Carry one finger of a prosthetic hand and its worm drive on the palm's frame, as a unit that unplugs. 200 a year. Datum: the knuckle axis, which is x; y toward the back, z along the finger.

- Finger root, 6.3 mm wide, on a 3 mm pivot with a 4 mm threaded head at +x. Its toothed sector, 5 mm thick, is cut from a worm wheel of 23 teeth, module 0.7, 17.5 mm across the tips. Its sides hang 13.1 mm apart outside. It swings 12° back, where it needs a stop, and 78° forward.
- Fixed 2 mm link pin at y 5.7, z 10.
- Worm along z at y 12.4: 6 mm bush above z 4, 10.3 mm bore for the bearings below. Two 2 mm pins parallel to x, at y 12.4 ±4.6, z -11.75, hold them.
- Motor 10 mm wide in x, face at z -18.5; it must not turn.
- Frame's face at y 0.5, with its top edge at z -12.6: M2.5 thread at x -8.5, z -20; 2 mm dowel at x 2.5, z -24.
- Two 0.6 mm signal cores pass from the middle to the +x side and down.

Worst load: a pull of 86 N on the finger along z, which makes 3 N m at the knuckle and 370 N along the worm.

The mesh depends on the distance between pivot and worm, and the load on the teeth tries to spread it. So fork and worm housing are one block of 7075, milled, with the worm's two seats cut in line.

The block is 12.3 mm wide, 0.4 mm clear of the finger's sides. That leaves 1 mm of wall beside the 10.3 mm bore, which a print could not rely on. The fork's gap is 6.6 mm between ears of 2.85 mm. The pivot's tip sits in a blind hole with 0.7 mm of skin left. The pivot bears the worm's 370 N and the finger's 86 N in line, and 135 N across from the teeth's 20° flanks: 476 N in all. Half of it there is 238 N on 3 x 2.15 mm, or 37 MPa, which 7075 bears easily.

Behind the ears two towers rise to z 12.6. They hold the link pin, and their fronts stop the opening finger. Below, two prongs 10.4 mm apart keep the motor from turning. A 4 mm thick foot reaches sideways to x -11 for the screw.

The signal cores go through a 2.5 mm hole in one tower into a groove 1 mm deep down the +x side.

CAD program (CadQuery, mm):

```python
"""Radial knuckle case."""

import math
import cadquery as cq

MODULE = 0.7
WORM_PITCH_D = 8.7
DRIVE_BORE, DRIVE_BORE_END = 10.3, 4
BUSH_D = 6
BUSH_W = (3.2, 6.2)
BLOCK_PIN_R = 4.6
BLOCK_PIN_W = -11.75
MOTOR_W = -18.5
MOTOR_SLOT, PRONG_W = 10.4, -21.5  # the motor hangs on the worm; two prongs keep it from turning
WHEEL_SLOT_R = 4
DIGIT_TEETH = 23
MILL_R = 2.1
MOTOR_PLAY = 0.3
FORK_W, FORK_GAP, FORK_FRONT, FORK_FLOOR, FORK_SEAM = 12.3, 6.6, -4, -6.4, 0.2
EAR_R, EAR_DROP = 4.6, 0.5
ANCHOR, ANCHOR_R = (5.7, 10), 2.6  # the link's fixed pin
TOWER_BACK = 12  # the towers run back to guard the touch leads' bight between them
TOUCH_WAY, TOUCH_WAY_R = ((8.4, 7.6), (6.8, 3.6), (6.8, -15)), 4  # y, z: through the right tower and down the case's side into the palm
TOUCH_HOLE, TOUCH_WAY_W, TOUCH_WAY_DEPTH = 2.5, 2.8, 1
CASE_BACK, CASE_BEVEL, CASE_SHOULDER, PRONG_Y = 19, 3.5, -10.4, 15.5
WELL_FRONT, WELL_FLOOR = -2.9, -9.4  # the sector's teeth dip in here
FOOT_Y, FOOT_Z, LUG_X, LUG_TOP = (0.5, 4.5), (-27, -12.6), 11, -16  # it lies on the frame
FOOT_SCREW = (8.5, -20)
CRADLE_DOWEL = (-2.5, -24)
FINGER_PIVOT = (3, 4, 1.5)
PIVOT_SKIN = 0.7
DOWEL_SEAT = 1.98
DOWEL_RUN = 2.03
FAR = 150


def block(x, y, z):
    return cq.Workplane("XY").box(x[1] - x[0], y[1] - y[0], z[1] - z[0], centered=False).translate((x[0], y[0], z[0]))


def rounded(body, corners, radius):
    """The body with its edges along x through corners (y, z) rounded."""
    edges = [body.edges("|X").edges(cq.selectors.NearestToPointSelector((0, y, z))).val() for y, z in corners]
    return body.newObject(edges).fillet(radius)


def centre_distance(teeth):
    return (MODULE * teeth + WORM_PITCH_D) / 2


WORM_OFFSET = centre_distance(DIGIT_TEETH)


def knuckle_side():
    """The knuckle case as seen from the side: ear, tower, worm housing, prong and foot."""
    (anchor_y, anchor_z), (seat, foot_back), top, end = ANCHOR, FOOT_Y, BUSH_W[1], MOTOR_W + MOTOR_PLAY
    tower_front, tower_top, saddle = anchor_y - ANCHOR_R, anchor_z + ANCHOR_R, EAR_R - EAR_DROP
    ear_bottom = -EAR_DROP - math.sqrt(EAR_R**2 - FORK_FRONT**2)  # where the ear meets the fork's front
    side = (
        cq.Workplane("YZ")
        .moveTo(FORK_FRONT, CASE_SHOULDER)
        .lineTo(FORK_FRONT, ear_bottom)
        .threePointArc((-EAR_R, -EAR_DROP), (0, saddle))
        .lineTo(tower_front, saddle)
        .lineTo(tower_front, tower_top)
        .lineTo(TOWER_BACK, tower_top)
        .lineTo(TOWER_BACK, top)
        .lineTo(CASE_BACK, top)
        .lineTo(CASE_BACK, end)
        .lineTo(PRONG_Y, end)
        .lineTo(PRONG_Y, PRONG_W)
        .lineTo(foot_back, PRONG_W)
        .lineTo(foot_back, FOOT_Z[0])
        .lineTo(seat, FOOT_Z[0])
        .lineTo(seat, CASE_SHOULDER)
        .close()
        .extrude(FORK_W / 2, both=True)
    )
    side = rounded(side, [(tower_front, saddle), (TOWER_BACK, top), (PRONG_Y, end), (foot_back, PRONG_W), (seat, CASE_SHOULDER)], MILL_R)
    side = rounded(side, [(tower_front, tower_top), (TOWER_BACK, tower_top)], ANCHOR_R - 0.1)
    return rounded(side, [(CASE_BACK, top)], 1.5)


def knuckle_plan(front):
    """The knuckle case seen from above, without its foot."""
    side, back, bevel = FORK_W / 2, CASE_BACK, CASE_BEVEL
    return [(-side, front), (side, front), (side, back - bevel), (side - bevel, back), (bevel - side, back), (-side, back - bevel)]


def knuckle_case():
    """Fork and drive case of one module, with its foot at +x."""
    gap, floor, slot = FORK_GAP / 2, WORM_OFFSET - WHEEL_SLOT_R, MOTOR_SLOT / 2
    motor_top = MOTOR_W + MOTOR_PLAY
    case = knuckle_side().intersect(cq.Workplane("XY").polyline(knuckle_plan(-10)).close().extrude(FAR / 2, both=True))
    case = case.union(block((0, LUG_X), FOOT_Y, (FOOT_Z[0], LUG_TOP)))
    case = case.cut(block((-gap, gap), (floor - 20, floor), (FORK_FLOOR, 20)).edges("|Y and <Z").fillet(MILL_R))
    case = case.cut(block((-gap, gap), (0, CASE_BACK), (BUSH_W[1], FAR)))
    for front, z in ((-10, FORK_FLOOR), (WELL_FRONT, WELL_FLOOR)):
        case = case.cut(block((-gap, gap), (front, floor), (z, z + 30)).edges("|Z").fillet(MILL_R))
    case = case.cut(block((-slot, slot), (FOOT_Y[1], 30), (motor_top - 20, motor_top)).edges("|Z and <Y").fillet(MILL_R))
    case = case.cut(
        cq.Workplane("XY")
        .polyline([(-2 * FORK_SEAM, FORK_FRONT - FORK_SEAM), (2 * FORK_SEAM, FORK_FRONT - FORK_SEAM), (0, FORK_FRONT + FORK_SEAM)])
        .close()
        .extrude(FAR / 2, both=True)
    )

    # The worm's two seats, in line
    case = (
        case.copyWorkplane(cq.Workplane("XY", origin=(0, 0, DRIVE_BORE_END)))
        .pushPoints([(0, WORM_OFFSET)])
        .hole(DRIVE_BORE, DRIVE_BORE_END - PRONG_W)
    )
    case = case.copyWorkplane(cq.Workplane("XY", origin=(0, 0, 10))).pushPoints([(0, WORM_OFFSET)]).hole(BUSH_D, 10)

    # The holes of the thrust block's two pins and of the link's fixed pin
    block_pins = [(WORM_OFFSET + side * BLOCK_PIN_R, BLOCK_PIN_W) for side in (-1, 1)]
    case = case.copyWorkplane(cq.Workplane("YZ", origin=(FORK_W / 2, 0, 0))).pushPoints([ANCHOR, *block_pins]).hole(DOWEL_SEAT)

    # The holes of the pivot in two cheeks: its head's comes first, and the far one is blind
    case = (
        case.copyWorkplane(cq.Workplane("ZY", origin=(-FORK_W / 2, 0, 0)))
        .pushPoints([(0, 0)])
        .hole(FINGER_PIVOT[1], FORK_W / 2)
        .pushPoints([(0, 0)])
        .hole(FINGER_PIVOT[0], FORK_W - PIVOT_SKIN)
    )

    for place, d in ((FOOT_SCREW, 2.7), (CRADLE_DOWEL, DOWEL_RUN)):
        case = (
            case.copyWorkplane(cq.Workplane("XZ", origin=(0, FOOT_Y[0], 0)))
            .pushPoints([place])
            .cskHole(d, d + 2 * 0.3, 90, depth=FOOT_Y[1] - FOOT_Y[0])
        )
    return case


def touch_way():
    """The groove in which the touch leads are potted: a strip with round ends, bent at TOUCH_WAY_R."""
    (start_y, start_z), (bend_y, bend_z), (end_y, end_z) = TOUCH_WAY
    half = TOUCH_WAY_W / 2
    outer, inner = TOUCH_WAY_R + half, TOUCH_WAY_R - half
    turn = math.atan2(start_y - bend_y, start_z - bend_z)
    c, s = math.cos(turn), math.sin(turn)
    centre_y, centre_z = bend_y + TOUCH_WAY_R, bend_z - TOUCH_WAY_R * math.tan(turn / 2)
    return (
        cq.Workplane("YZ", origin=(FORK_W / 2 - TOUCH_WAY_DEPTH, 0, 0))
        .moveTo(end_y - half, end_z)
        .lineTo(end_y - half, centre_z)
        .tangentArcPoint((centre_y - outer * c, centre_z + outer * s), relative=False)
        .lineTo(start_y - half * c, start_z + half * s)
        .threePointArc((start_y + half * s, start_z + half * c), (start_y + half * c, start_z - half * s))
        .lineTo(centre_y - inner * c, centre_z + inner * s)
        .tangentArcPoint((end_y + half, centre_z), relative=False)
        .lineTo(end_y + half, end_z)
        .threePointArc((end_y, end_z - half), (end_y - half, end_z))
        .close()
        .extrude(TOUCH_WAY_DEPTH)
    )


whole = knuckle_case().mirror("YZ")

case = whole.cut(touch_way())
case = (
    case.copyWorkplane(cq.Workplane("YZ", origin=(FORK_W / 2, 0, 0)))
    .pushPoints([TOUCH_WAY[0]])
    .hole(TOUCH_HOLE, FORK_W / 2)
)

result = case
```
